- Slides and turns on a vertical 25 mm column, and carries an arm at its side.
- Datum: the sleeve's upper end.
- Two clamps with 40.1 mm bores grip its outside, from 0 to 45 mm and from 110 to 155 mm below the datum. Their pinch must not squeeze the bearings.
- Bearings: two ball bushings 25 x 35 x 40, held by press fit, 1,370 N static each.
- A steel ring closes each end, with a spigot 35.24 mm across and 4 mm long, held by press fit.
- Room: 275 mm long at most, to leave the lift its travel.
- Load: 70 Nm of tilt in steady use, 105 Nm with the tool's reaction.
- Dust and oil mist. 300 a year.

Bearing distance decides the length. At 260 mm I get 164 mm between centres, so 105 Nm puts 640 N on each bushing, under half its static rating.

The lower bushing starts 5 mm inside its end. The upper one is sunk 51 mm, which puts it 6 mm below the upper clamp and 19 mm above the lower one, so neither clamp squeezes it. To get there it slides through an entry bore of 35.19 mm, 0.2 mm wider than its 34.99 mm seat. The same entry bore at each end takes the steel ring's spigot with 0.05 mm of press.

Between the seats the bore is 30 mm. This leaves shoulders 2.5 mm high to press against, and a 5 mm wall under the lower clamp. The wall round the bushings is 2.5 mm.

I turn it from drawn aluminium tube, which needs little boring, and anodise it with the seats masked, because a coating would upset the press fits.

The model, in CadQuery:

```python
"""Sleeve, standing on z = 0; the datum, its upper end, is at z = 260."""

import cadquery as cq

LEAD_IN = 0.5
EDGE = 0.5
BUSHING_PRESS = 0.01  # K7 seats, from which drawn cups take their running clearance in light metal
COLUMN_D = 25
COLUMN_BUSHING = (COLUMN_D, 35, 40)
CLAMP_CLEAR = 6  # no bushing lies nearer than this to a cross clamp, so the pinch does not reach it
ENTRY_PLAY, ENTRY_CONE = 0.2, 1  # the bore in front of a seat, through which its bushing slides
STOP_SPIGOT = 4
STOP_GAP = 1
SLEEVE_D = 40
SLEEVE_L = 260
SLEEVE_BORE = 30
CLAMP_W = 45
SLEEVE_ENTRIES = (STOP_SPIGOT + STOP_GAP, CLAMP_W + CLAMP_CLEAR)  # 164 between centres: 420 N each at full load and reach, of 1370 N static


def turned(points):
    """The shape revolved about Z from a half section through (radius, z) points."""
    return cq.Workplane("XZ").polyline(points).close().revolve(360, (0, 0, 0), (0, 1, 0))


def seat_outline(d, width, entry=0):
    """(radius, z) of a shouldered seat down from z = 0, sunk behind a wider entry bore if it has one."""
    mouth = (d + ENTRY_PLAY) / 2 if entry else d / 2
    cone = [(mouth, ENTRY_CONE - entry), (d / 2, -entry)] if entry else []
    return [(mouth + LEAD_IN, 0), (mouth, -LEAD_IN), *cone, (d / 2, -entry - width)]


def seated_tube(d, bore, length, lower_seat, upper_seat):
    """A tube with a shouldered seat in each end."""
    lower, upper = (turned([(0, 0), *seat, (0, seat[-1][1])]) for seat in (lower_seat, upper_seat))
    return (
        cq.Workplane("XY")
        .circle(d / 2)
        .extrude(length)
        .edges("%CIRCLE")
        .chamfer(EDGE)
        .faces(">Z")
        .workplane()
        .hole(bore)
        .cut(lower.rotate((0, 0, 0), (1, 0, 0), 180))
        .cut(upper.translate((0, 0, length)))
    )


def bushing_seats(bushing, entries):
    _, outside, length = bushing
    return [seat_outline(outside - BUSHING_PRESS, length, entry) for entry in entries]


result = seated_tube(SLEEVE_D, SLEEVE_BORE, SLEEVE_L, *bushing_seats(COLUMN_BUSHING, SLEEVE_ENTRIES))
```
